We need one half of the upright shell of a welding robot's base, 150 a year, standing on a foot plate and carrying a deck whose underside is 414 mm higher. Measured from the robot's turning axis, the shell's outer faces lie 280 mm ahead, 530 mm to the side and 620 mm behind; it meets the opposite half on the centre line in front and leaves the rear open up to 260 mm from that line. An overrun of the robot can push the deck sideways with 90 kN, shared by both halves.

In front, 150 mm off the centre line, a conduit fitting needs a 90 mm way at 252 mm height and a cable gland a 60 mm way at 157 mm. A terminal box takes M8 screws 200 mm off the line at heights 82 and 372 mm; rear covers take M8 at 285 mm off, at 134, 177 and 267 mm.

The shell has to turn two corners, so I bend it from one plate and avoid two upright corner welds. Mild steel S235 welds readily to foot plate and deck. It is laser-cut with its cable ways, bent twice, then drilled and tapped.

The plate is 20 mm thick. A sideways shove runs along the front and rear legs, 530 and 270 mm long, and the larger cable way takes 90 mm out of the front one. Half of the 90 kN over what is left is 45,000 / ((530 − 90 + 270) × 20) = 3.2 MPa in shear. Even if the rear leg took that half alone, held at foot and deck, it would bend with 45,000 × 207 / (20 × 270² / 6) = 38 MPa, against a yield point of 225 MPa, so strength is no concern. The thickness also gives every M8 screw 20 mm of thread, and nobody has to hold a nut inside the closed base. The inside bend radius is 40 mm, twice the thickness, which spares the outer skin.

The two cable ways leave 20 mm of plate between them. The rear leg is 270 mm long and ends at the opening, with its three threads 25 mm in from that edge.

The part in build123d (millimetres):

```python
"""Near wall."""

import math
from collections import namedtuple
from build123d import *

POINT = 140  # of the drills
PITCH = {3: 0.5, 4: 0.7, 5: 0.8, 6: 1, 8: 1.25, 10: 1.5, 12: 1.75, 16: 2}
TAP_DRILL = {3: 2.5, 4: 3.3, 5: 4.2, 6: 5, 8: 6.8, 10: 8.5, 12: 10.2, 16: 14}
FLUTE_RUN_OUT = 2
X, Y, Z = Vector(1, 0, 0), Vector(0, 1, 0), Vector(0, 0, 1)
UPRIGHT = (Align.CENTER, Align.CENTER, Align.MIN)
CENTRE = ((0, 0),)
SIDES = (-1, 1)  # near, far


def sin(angle):
    return math.sin(math.radians(angle))


def cos(angle):
    return math.cos(math.radians(angle))


def tan(angle):
    return math.tan(math.radians(angle))


def circle(d, count, start=0):
    """Places on a bolt circle."""
    return [(d / 2 * cos(start + 360 * k / count), d / 2 * sin(start + 360 * k / count)) for k in range(count)]


def both(*places):
    """Places, and their mirror images across the first axis."""
    return [(u, side * v) for u, v in places for side in SIDES]


def level(z, way=1):
    return Plane((0, 0, z), X, Z * way)


def across(x, way=1, y=0, z=0):
    """The plane at x that looks along X; for way 1 its axes are Y and Z."""
    return Plane((x, y, z), Y * way, X * way)


def outline(corners, on=Plane.XY):
    """A face through corners (u, v) or (u, v, radius)."""
    points, arcs, ends = [Vector(c[0], c[1]) for c in corners], [], []
    for k, corner in enumerate(corners):
        here, r = points[k], corner[2] if len(corner) > 2 else 0
        back, ahead = (points[k - 1] - here).normalized(), (points[(k + 1) % len(points)] - here).normalized()
        half = back.get_angle(ahead) / 2
        ends.append((here + back * (r / tan(half)), here + ahead * (r / tan(half))))
        if r:
            arcs.append(Edge.make_three_point_arc(ends[-1][0], here + (back + ahead).normalized() * (r / sin(half) - r), ends[-1][1]))
    lines = [Edge.make_line(a[1], b[0]) for a, b in zip(ends, ends[1:] + ends[:1]) if (a[1] - b[0]).length > 1e-6]
    return on * Face(Wire(lines + arcs))


def oblong(u0, u1, v0, v1, r=0):
    return [(u0, v0, r), (u1, v0, r), (u1, v1, r), (u0, v1, r)]


def prism(corners, on, amount, taper=0, mode=Mode.ADD):
    extrude(outline(corners, on), amount, dir=on.z_dir, taper=taper, mode=mode)


def turned(profile, on=Plane.XY, mode=Mode.ADD):
    """Revolves (radius, height) or (radius, height, fillet) about the plane's normal."""
    revolve(outline(profile, Plane(on.origin, on.x_dir, -on.y_dir)), Axis(on.origin, on.z_dir), mode=mode)


def rod(d, z0, z1, on=Plane.XY, at=CENTRE, mode=Mode.ADD):
    with Locations(*[on.location * Pos(u, v, min(z0, z1)) for u, v in at]):
        Cylinder(d / 2, abs(z1 - z0), align=UPRIGHT, mode=mode)


def block(x0, x1, y0, y1, z0, z1, mode=Mode.ADD):
    with Locations(((x0 + x1) / 2, (y0 + y1) / 2, (z0 + z1) / 2)):
        Box(abs(x1 - x0), abs(y1 - y0), abs(z1 - z0), mode=mode)


def hexagon(flats):
    return circle(flats / cos(30), 6)


Cut = namedtuple("Cut", "kind on d depth at lift was through lead size", defaults=(CENTRE, 0, 0, False, 0, None))


def tapped(on, thread, depth, at=CENTRE, through=False):
    return Cut("tap", on, thread, depth, at, through=through)


def pilot(cut):
    """Diameter and full depth of the drill that goes before."""
    if cut.kind == "tap":
        return TAP_DRILL[cut.d], cut.depth + (0.5 if cut.through else math.ceil(3 * PITCH[cut.d]))
    return (round(cut.d - 0.2, 1), cut.depth + 1) if cut.kind == "ream" else (cut.d, cut.depth + 0.5)


def cutter(cut):
    """The room that one such feature takes out."""
    r, top = cut.d / 2, cut.lift + 0.01
    with BuildPart() as room:
        if cut.kind in ("tap", "ream") and not cut.through:
            d, depth = pilot(cut)
            full = cut.depth if cut.kind == "tap" else depth - 0.1
            turned([(0, top), (r, top), (r, -full), (d / 2, -full), (d / 2, -depth), (0, -depth - d / 2 / tan(POINT / 2))])
        elif cut.kind == "mark":
            depth = pilot(cut)[1]
            turned([(0, top), (r, top), (r, -depth), (0, -depth - r / tan(POINT / 2))])
        elif cut.kind == "ledge":
            block(cut.d, cut.size, -cut.size, cut.size, -cut.depth, 1)
        elif cut.kind == "sink":
            turned([(0, top), (r + top, top), (0, -r)])
        elif cut.kind == "seat" and cut.lead:
            turned([(0, top), (r + cut.lead + top, top), (r, -cut.lead), (r, -cut.depth), (0, -cut.depth)])
        elif cut.kind == "spigot":
            mouth = [(r - cut.lead - top, top), (r, -cut.lead)] if cut.lead else [(r, top)]
            turned([*mouth, (r, -cut.depth), (cut.size / 2, -cut.depth), (cut.size / 2, top)])
        elif cut.kind == "flat":
            Box(*cut.size, top, align=UPRIGHT)
        elif cut.kind == "keyseat":
            prism(oblong(-cut.size / 2, cut.size / 2, -r, r, r), level(-cut.depth), cut.depth + 1)
        elif cut.kind == "flute":
            turned([(0, top), (r, top), (r, -cut.depth, FLUTE_RUN_OUT), (0, -cut.depth)])
        elif cut.kind == "hexagon":
            rod(cut.size + 2, -cut.depth, 1)
            prism(hexagon(cut.d), level(-cut.depth), cut.depth + 1, mode=Mode.SUBTRACT)
        else:
            rod(cut.d, -cut.depth - 0.5 * cut.through, top)
    return room.part


def spots(cut, rise=0):
    """A place for each hole of a feature, such as its screws take."""
    return [cut.on.location * Pos(u, v, rise) for u, v in cut.at]


def machine(*cuts):
    for cut in cuts:
        room = cutter(cut)
        with Locations(*spots(cut)):
            add(room, mode=Mode.SUBTRACT)


def strip(corners, t, r):
    """The section of a bent strip whose middle line runs through corners; r inside, unless a corner gives its own."""
    points, left, right = [Vector(c[0], c[1]) for c in corners], [], []
    for k, here in enumerate(points):
        a = (here - points[k - 1] if k else points[1] - here).normalized()
        b = (points[k + 1] - here if k < len(points) - 1 else a).normalized()
        out, turn = Z.cross(a + b) / (1 + a.dot(b)) * (t / 2), a.cross(b).Z
        inside = corners[k][2] if len(corners[k]) > 2 else r
        radii = (0, 0) if abs(turn) < 1e-6 else (inside, inside + t) if turn > 0 else (inside + t, inside)
        left.append(((here + out).X, (here + out).Y, radii[0]))
        right.append(((here - out).X, (here - out).Y, radii[1]))
    return right + left[::-1]


SKID = 76
FOOT_T = 40
FOOT_TOP = SKID + FOOT_T
BOX_X, BOX_Y, BOX_WALL, BOX_BEND = (-280, 620), 530, 20, 40
DECK_UNDER = 530
BOX_H = DECK_UNDER - FOOT_TOP
OPENING_Y = 260
BASE_MOTOR_Z = 250
GLAND_HOLE = 20
BASE_BOX_Z, BASE_BOX_SCREWS = 388, both((-190, 200), (100, 200))  # height from the box's middle, y
FITTING_HOLE = 48.5
SIGNAL_D = 20
MOTOR_LEAD_D = 18
Gland = namedtuple("Gland", "thread flats cable")
POWER_GLAND, FEEDBACK_GLAND, TRUNK_GLAND, MOTOR_GLAND = Gland(40, 46, 26), Gland(40, 46, 22), Gland(32, 36, SIGNAL_D), Gland(32, 36, MOTOR_LEAD_D)
GLAND_PLAY = 0.5
BASE_BOX_CABLES = {"power trunk": (-20, -150, FITTING_HOLE, 90), "feedback trunk": (-115, -150, TRUNK_GLAND.thread + GLAND_PLAY, 60),
                   "power": (-58, 215, POWER_GLAND.thread + GLAND_PLAY, 60), "feedback": (22, 170, FEEDBACK_GLAND.thread + GLAND_PLAY, 60), "control": (-58, 125, TRUNK_GLAND.thread + GLAND_PLAY, 50),
                   "motor": (BASE_MOTOR_Z - BASE_BOX_Z, 205, MOTOR_GLAND.thread + GLAND_PLAY, 50), "resolver": (BASE_MOTOR_Z - BASE_BOX_Z, 135, GLAND_HOLE, 32)}
HOOD_TOP = 228
HOOD_SCREWS_Y = 285
HOOD_SCREW_UP = 22
GUARD_Z = 268
GUARD_SCREWS_Z = (25, 115)


def wall_line(side):
    x0, x1, y = BOX_X[0] + BOX_WALL / 2, BOX_X[1] - BOX_WALL / 2, side * (BOX_Y - BOX_WALL / 2)
    return [(x0, 0), (x0, y), (x1, y), (x1, side * OPENING_Y)]


def wall_cuts(side):
    front = [(-v, BASE_BOX_Z - FOOT_TOP + up) for up, v in BASE_BOX_SCREWS if v * side > 0]
    rear = [(side * HOOD_SCREWS_Y, z - FOOT_TOP) for z in (HOOD_TOP + HOOD_SCREW_UP, *[GUARD_Z + up for up in GUARD_SCREWS_Z])]
    return [tapped(across(BOX_X[0], -1), 8, BOX_WALL, front, True), tapped(across(BOX_X[1]), 8, BOX_WALL, rear, True)]


def wall_ports(side):
    """The cable ways in the front wall: y, z and diameter."""
    return [(v, BASE_BOX_Z - FOOT_TOP + up, d) for up, v, _, d in BASE_BOX_CABLES.values() if v * side > 0]


side = -1

with BuildPart() as part:
    prism(strip(wall_line(side), BOX_WALL, BOX_BEND), Plane.XY, BOX_H)
    for y, z, d in wall_ports(side):
        rod(d, -1, BOX_WALL + 1, across(BOX_X[0]), [(y, z)], Mode.SUBTRACT)
    machine(*wall_cuts(side))

result = part.part
```
